A driverless truck's rear safety edge is mounted on a steel strip, and this part holds that strip to the truck's floor plate. Measured from the rear skirt's outer face on the centre line, the strip's inside runs 70 mm behind and 510 mm to each side, with 70 mm corners, and ends 180 mm forward. The skirt is straight to 200 mm from the middle, then bends forward 20° on a 400 mm radius, so that its straight lines would meet at 270 mm, and turns on a 190 mm radius into flanks at 476 mm. It is welded to the floor outside, except for a loose middle plate, 320 mm wide. M8 threads wait at 120 mm to each side, 30 behind; 352 mm, 42 and 12 behind; and 474 mm, 66 forward. On the left, a scanner bracket's M6 screws sit 398 mm out, 25 behind, and 436 out, 7 behind; its lead, 435 out, 47 forward. A bump at 0.3 m/s pushes with about 4 kN. 300 a year.

The part lies flat on the floor plate and follows two outlines at once, which suits laser cutting. I use 6 mm S235, 1020 mm wide and 250 mm from back to front.

The outer edge is the strip's line, so the strip wraps round it and is welded there. The inner edge keeps 9 mm off the skirt, which makes room for the skirt's weld. Behind the loose middle plate there is no weld, so the carrier comes within 1 mm and closes the gap. Along the flanks a leg remains, which narrows to 27 mm at its front end.

Eight 9 mm holes take the M8 screws. A 4 kN bump in the middle puts about 0.5 kN on each; near a corner, 440 mm out, it also twists the carrier and puts about 1.4 kN on the outermost screw, which an M8 still bears easily. A damaged bumper unbolts as one unit. At the left rear corner, two 6.6 mm holes let the scanner bracket's screws through to the floor, and a 20 mm hole passes its lead.

The part in OpenSCAD (millimetres):

```openscad
// Bumper carrier.

$fn = 360;

CLEAR_6 = 6.6;
CLEAR_8 = 9;

BODY_HALF = 476;
SKIRT_SEAM = 161;
SKIRT_END = 385;
SKIRT_KNEE = 270;
SKIRT_ANGLE = 20;
SKIRT_BOW = 400;
SKIRT_CORNER = 190;
HATCH_HALF = SKIRT_SEAM - 1;
WELD_ROOM = 9;  // between the skirt and the bumper's carrier, for the fillet on the floor
CARRIER_T = 6;
CARRIER_HALF = 510;
CARRIER_REAR = -70;
CARRIER_END = 180;
CARRIER_R = 70;
BUMPER_SCREWS = [[352, -42], [352, -12], [474, 66], [120, -30]];  // on both sides
REAR_SCANNER = [-422, -27];
REAR_BLIND = 65;
SCANNER_WAY = REAR_SCANNER + polar(75, REAR_BLIND + 35);
FOOT_R = 24;  // the bracket's screws, under the scanner
FOOT_ANGLES = [-60, 60];
SCANNER_FEET = [for (a = FOOT_ANGLES) REAR_SCANNER + polar(FOOT_R, REAR_BLIND + a)];

function polar(r, a) = r * [cos(a), sin(a)];
function unit(v) = v / norm(v);
function xy(p) = [p.x, p.y];

// A closed outline from its right half.
function symmetric(half) = [
    each half,
    for (i = [len(half) - 1 : -1 : 0]) [-half[i].x, half[i].y, half[i].z]
];

// The points of an arc of radius r in the corner p, between its neighbours.
function rounded(before, p, after, r) =
    let (
        back = unit(before - p),
        on = unit(after - p),
        half = acos(back * on) / 2,
        centre = p + unit(back + on) * r / sin(half),
        start = p + back * r / tan(half) - centre,
        a = atan2(start.y, start.x),
        turn = (cross(on, back) > 0 ? 1 : -1) * (180 - 2 * half),
        n = ceil(abs(turn) * $fn / 360)
    )
    [for (i = [0 : n]) centre + polar(r, a + turn * i / n)];

// A face through corners [u, v, r], sharp where r is 0.
module outline(points) {
    n = len(points);
    polygon([
        for (k = [0 : n - 1])
            let (p = points[k])
            each p.z > 0
                ? rounded(xy(points[(k + n - 1) % n]), xy(p), xy(points[(k + 1) % n]), p.z)
                : [xy(p)]
    ]);
}

module holes(d, points) {
    for (p = points)
        translate(p)
            circle(d = d);
}

module skirt_opening() {
    gap = WELD_ROOM;
    flank_y = (BODY_HALF - SKIRT_KNEE) * tan(SKIRT_ANGLE);
    outline(symmetric([
        [HATCH_HALF - gap, -1, 0],
        [HATCH_HALF - gap, -gap, 3],
        [SKIRT_KNEE + gap * tan(SKIRT_ANGLE / 2), -gap, SKIRT_BOW + gap],
        [BODY_HALF + gap, flank_y - gap * tan(45 - SKIRT_ANGLE / 2), SKIRT_CORNER + gap],
        [BODY_HALF + gap, SKIRT_END, 0]
    ]));
}

linear_extrude(CARRIER_T)
    difference() {
        outline(symmetric([
            [CARRIER_HALF, CARRIER_REAR, CARRIER_R],
            [CARRIER_HALF, CARRIER_END, 0]
        ]));
        skirt_opening();
        for (s = [1, -1])
            holes(CLEAR_8, [for (p = BUMPER_SCREWS) [s * p.x, p.y]]);
        holes(CLEAR_6, SCANNER_FEET);
        holes(20, [SCANNER_WAY]);
    }
```
